Fingers close round a thin upright stem to catch a flying toy, and its end may also meet a face. This part finishes that end: it must be blunt, and keep the stem from slipping down through the fingers.

- It goes over a PA6 spigot, 3.4 mm in diameter and 4 mm long, and sits on the 4.1 mm shoulder at its foot (the datum).
- It stays on for good; no tool should take it off easily.
- Sideways load: 2 N at its top.
- Top no more than 8 mm above the shoulder, so that the toy fits its box.
- It sits at the highest point of the toy, so keep it light.
- 200,000 a year.

PA6 matches the spigot, so one glue suits both, and it moulds in one shot.

The end is a half ball of 5.6 mm, 7.1 mm above the shoulder, with no edge to meet a face. At the foot a collar of 7.4 mm stands out 1.65 mm beyond the stem, so the toy's weight hangs on the fingers and not on their grip. Its rim is rounded to 0.6 mm.

Inside, a 3.6 mm bore leaves 0.1 mm a side for glue. It ends in a half ball too, which keeps the wall near 1 mm above the collar: the part stays light and does not sink at the crown.

The mould parts at the middle of the collar. The wall above it tapers slightly, so the part releases without a slide.

The model, in build123d:

```python
"""Stem tip."""

import math
from build123d import *

DRAFT = 1
FIT = 0.1  # clearance on each side between mouldings
SPIGOT_D = 3.4
TIP_D, TIP_H, COLLAR_D, COLLAR_H = 5.6, 7.1, 7.4, 1.4
ON_FLOOR = (Align.CENTER, Align.CENTER, Align.MIN)


def lean(height, angle=DRAFT):
    return height * math.tan(math.radians(angle))


with BuildPart() as tip:
    with BuildSketch(Plane.XZ) as outline:
        Polygon((0, 0), (COLLAR_D / 2, 0), (COLLAR_D / 2, COLLAR_H), (TIP_D / 2 + lean(3), COLLAR_H), (TIP_D / 2, TIP_H - TIP_D / 2), (0, TIP_H - TIP_D / 2), align=None)
        fillet(outline.vertices().group_by(Axis.X)[-1], 0.6)
    revolve(axis=Axis.Z)
    with Locations((0, 0, TIP_H - TIP_D / 2)):
        Sphere(TIP_D / 2, arc_size1=0, align=ON_FLOOR)
        Sphere(SPIGOT_D / 2 + FIT, mode=Mode.SUBTRACT)
    Cylinder(SPIGOT_D / 2 + FIT, TIP_H - TIP_D / 2, align=ON_FLOOR, mode=Mode.SUBTRACT)

result = tip.part
```
